Your part raises and lowers the cutter of a robotic mower. It stands upright and turns at about 150 rpm for up to 13 seconds at a time. Heights are from the underside of its lower bearing.

- Bearing 696: 6 mm bore, from 0 to 5.
- Plastic gear: its spacer nose and teeth fill 5 to 12. Its bore is 6.1 mm with one flat, 5.09 mm across, and it passes on 0.12 N m.
- Steel plate: underside at 14.7, with a 9 mm hole round the screw. It is the only thing above that can take thrust.
- M8 nut in the cutter: it travels between 19 and 66.
- The lid's underside is at 73.

The nut pulls down with up to 120 N when it lifts, and pushes up when the cutter is driven down into thick grass. The cutter must stay where it is without current. Damp air, some grease, 20,000 a year.

The nut fixes an M8 thread, and its 1.25 mm pitch gives a lead angle of 3.2°. That is well under the friction angle, so the cutter stays put without a brake. Strength is no question: 120 N on the thread's core is under 4 MPa.

Stainless steel 304 needs no coating that would wear off in the nut. At this volume the blank is cold headed: the journal is extruded and a collar upset in the same run, and the thread is then rolled. Little metal is wasted.

The collar, 12 mm across and 2.2 thick, does two jobs. Its lower face stands on the gear, which passes the lifting load to the bearing. Its upper face runs 0.5 mm under the plate, which takes the thrust when the cutter is driven down.

The journal is ground to 6.01 mm for a light press in the bearing. A flat milled along it leaves 5 mm and drives the gear. The thread ends at 70, past the nut's highest place and below the lid.

CAD program (CadQuery, mm):

```python
"""Lead screw. M8, with a thrust collar, a flat for the gear and a journal for a 696 bearing.

z is from the ground: the underside of the bearing, the brief's zero, is at z = 112."""

import cadquery as cq

LEAD_D = 8
LEAD_TOP = 182
LEAD_JOURNAL = 6.01
LEAD_FLAT = 5
LEAD_BEARING_Z, GEAR_Z, GEAR_W = 112, 118, 6
LEAD_COLLAR = (12, 2.2)  # runs under the motor plate, which takes the thrust when the cutter is driven down

shoulder, journal = GEAR_Z + GEAR_W, LEAD_JOURNAL / 2
screw = (
    cq.Workplane("XZ")
    .polyline([
        (0, LEAD_BEARING_Z), (journal - 0.4, LEAD_BEARING_Z), (journal, LEAD_BEARING_Z + 0.4), (journal, shoulder),
        (LEAD_COLLAR[0] / 2, shoulder), (LEAD_COLLAR[0] / 2, shoulder + LEAD_COLLAR[1]),
        (LEAD_D / 2, shoulder + LEAD_COLLAR[1]), (LEAD_D / 2, LEAD_TOP - 0.8), (LEAD_D / 2 - 0.8, LEAD_TOP), (0, LEAD_TOP),
    ])
    .close()
    .revolve(360, (0, 0, 0), (0, 1, 0))
)
flat = (
    cq.Workplane("XY", origin=(LEAD_FLAT - journal, 0, LEAD_BEARING_Z))
    .box(LEAD_D, 9, shoulder - LEAD_BEARING_Z, centered=(False, True, False))
)

result = screw.cut(flat)
```
